- The structural plate in a walking robot's foot, between ankle and rubber sole.
- Datum: ankle centre, 72 mm above the floor; x sideways, y backward.
- Two ankle supports stand on it, undersides 16 mm above the floor. The front one has M5 threads at x ±10, y -19 and a slip hole for a 4 mm dowel at x 0, y -19. It reaches forward to y = -33. The rear one has M5 threads at x ±10, y 19 and 36, and the same dowel hole at x 0, y 19. Both dowels are 10 mm long and are pressed half their length into this plate.
- A glued rubber sole, at least 5 mm thick, goes underneath.
- Foot covers screw down with M3 at x 0, y -135, -85 and 56.
- The foot may be 240 × 95 mm at most, sole included.
- Worst load: the whole robot, 540 N, on the tip of the toe.
- Same part left and right; 100 a year; dry floors.

The toe is a cantilever ahead of the front ankle support, so that sets the section. I use a 10 mm plate of 7075-T6, which leaves 6 mm for the sole. It is 218 mm long, 80 mm wide at the toe and 64 mm at the heel.

Two pockets, 22 × 84 mm and 6 mm deep, lighten the forefoot. They leave a 4 mm floor, two edges and a 12 mm middle rib, which also takes one cover screw. At y = -40, where the pockets begin, 540 N × 112 mm = 60 N m. With a section modulus of about 575 mm³ that is 105 MPa, so landing shocks have room.

The six ankle screws go in from below. Their heads sit 5.5 mm deep, so they end 0.5 mm inside the plate and never meet the floor. The plate is symmetrical about its centreline and fits either foot. It is milled on both sides.

The model, in CadQuery:

```python
"""Foot plate."""

import math
import cadquery as cq

ANKLE_Z = 72
CLEARANCE = {2: 2.4, 3: 3.4, 4: 4.5, 5: 5.5, 6: 6.6, 8: 8.4}
COUNTERBORE = {3: 6.4, 4: 7.6, 5: 9.5, 6: 11, 8: 15}
DOWEL_GRIP = 0.02
HEEL_ARM = 36
CROSS_L = 24
BLOCK_T = 12
BLOCK_DOWEL = 4
BLOCK_DOWEL_L = 10
SOLE_T = 6
FOOT_T = 10
BLOCK_SCREW = 10
FOOT_TOP = SOLE_T + FOOT_T - ANKLE_Z
FOOT_OUTLINE = [(-14, -126, 26), (14, -126, 26), (8, 42, 24), (-8, 42, 24)]
FOOT_SCREWS, BLOCK_Y = [(0, -135), (0, -85), (0, 56)], CROSS_L / 2 + 1 + BLOCK_T / 2


def belt(workplane, wheels):
    """The outline of a belt laid anticlockwise round circles (u, v, r)."""
    runs = []
    for (u, v, r), (p, q, s) in zip(wheels, wheels[1:] + wheels[:1]):
        way = math.atan2(q - v, p - u) - math.asin((s - r) / math.hypot(p - u, q - v))
        x, y = math.sin(way), -math.cos(way)
        runs.append(((u + x * r, v + y * r), (p + x * s, q + y * s)))
    outline = workplane.moveTo(*runs[0][0])
    for (_, b), (c, _) in zip(runs, runs[1:] + runs[:1]):
        outline = outline.lineTo(*b).tangentArcPoint(c, relative=False)
    return outline.close()


BLOCK_SPOTS = [(x, y) for y in (-BLOCK_Y, BLOCK_Y, HEEL_ARM) for x in (-BLOCK_SCREW, BLOCK_SCREW)]
BLOCK_DOWELS = [(0, y) for y in (-BLOCK_Y, BLOCK_Y)]

plate = belt(cq.Workplane("XY", origin=(0, 0, FOOT_TOP)), FOOT_OUTLINE).extrude(-FOOT_T)

pockets = (
    cq.Workplane("XY", origin=(0, 0, FOOT_TOP))
    .pushPoints([(-17, -82), (17, -82)])
    .rect(22, 84)
    .extrude(-6)
    .edges("|Z")
    .fillet(8)
)
plate = plate.cut(pockets)

# Screw holes from the mating face outward; the heads bear at 4.5.
top = cq.Workplane("XY", origin=(0, 0, FOOT_TOP))
bottom = cq.Workplane("XY", origin=(0, 0, FOOT_TOP - FOOT_T))
plate = plate.copyWorkplane(top).pushPoints(BLOCK_SPOTS).hole(CLEARANCE[5])
plate = (
    plate.copyWorkplane(bottom)
    .pushPoints(BLOCK_SPOTS)
    .circle(COUNTERBORE[5] / 2)
    .cutBlind(FOOT_T - 4.5)
)

# Blind holes for dowels, drilled deeper than they are reamed.
plate = (
    plate.copyWorkplane(top)
    .pushPoints(BLOCK_DOWELS)
    .hole(BLOCK_DOWEL - DOWEL_GRIP, BLOCK_DOWEL_L / 2)
    .pushPoints(BLOCK_DOWELS)
    .hole(BLOCK_DOWEL - 0.2, BLOCK_DOWEL_L / 2 + 2)
    .pushPoints(FOOT_SCREWS)
    .hole(3)
)

result = plate
```
